- Guides the free end of a curved cover that swings round a mop roller.
- Datum: the roller's axis. Angles from horizontal rearward, upward positive. Axial distances from the hood's end edge, inboard positive, mm.
- Roller: radius 22; it is pulled out axially past this part.
- Cover end: inner radius 24, outer 25.9, from 0.2 to 2.9 inboard; the cover's main shell, from the same inner radius, follows. Open, the end spans −20 to 150°; it closes by turning 122° downward.
- Hood: PC-ABS, inner radius 26.3, outer 28.3 above the axis; below it the rear wall runs straight down. Its end edge is exposed from −20 to about 65°; above that the hood runs on outboard.
- A removable cap begins 1.7 outboard of the edge.
- Load: up to 10 N if the cover jams. Wet, with hair.
- 200,000 a year.

Only 2 mm lies between the pile and the cover, and the roller must still slide out. The track is therefore a thin curved rail inside the cover's end, carried by a flange at the hood's edge. It is a small PC-ABS injection moulding, the hood's own material, and is bonded to it.

- The rail runs from radius 22.4 to 23.75. That leaves 0.4 mm to the pile and 0.25 mm of running play under the cover. It reaches 2.8 mm inboard and stops just short of the cover's main shell.
- It spans −22 to 88 degrees. Shut, the cover's end still covers the rail up to 28 degrees, so it never leaves its guide.
- The flange is 1.5 mm thick, within the 1.7 mm before the cap. From −20 to 62 degrees it extends to radius 27.5 and overlaps the hood's edge as a glue land, by 1.2 mm from the axis upward. Elsewhere it ends at 26.25 and fits inside the hood.
- Below the axis the flange curves away from the hood's straight wall, so the overlap shrinks there and ends at about −16 degrees. The land above the axis alone has 35 mm², which 10 N loads with 0.3 MPa in shear.

The part in CadQuery (millimetres):

```python
"""Cover track. The origin lies on the roller's axis; x points rearward, y up and z inboard, and the hood's end edge is at z = -127.2."""

from math import cos, radians, sin
import cadquery as cq

DRAFT = 0.6
HOOD_R = 28.3
CORNER_X = -127.2
COVER_X = (-124.3, 124.8)
TRACK_R = (22.4, 23.75)
TRACK_ARC = (-22, 88)
TRACK_T = 1.5


def polar(r, angle):
    return (r * cos(radians(angle)), r * sin(radians(angle)))


def sector(r0, r1, a0, a1, level):
    mid = (a0 + a1) / 2
    return (
        cq.Workplane("XY", origin=(0, 0, level))
        .moveTo(*polar(r1, a0))
        .threePointArc(polar(r1, mid), polar(r1, a1))
        .lineTo(*polar(r0, a1))
        .threePointArc(polar(r0, mid), polar(r0, a0))
        .close()
    )


x = CORNER_X - TRACK_T
plate = sector(TRACK_R[0], HOOD_R - 2.05, *TRACK_ARC, x).extrude(TRACK_T)
lip = sector(TRACK_R[0], HOOD_R - 0.8, TRACK_ARC[0] + 2, 62, x).extrude(TRACK_T)
track = sector(*TRACK_R, *TRACK_ARC, CORNER_X).extrude(COVER_X[0] - 0.1 - CORNER_X, taper=DRAFT)

result = plate.union(lip).union(track)
```
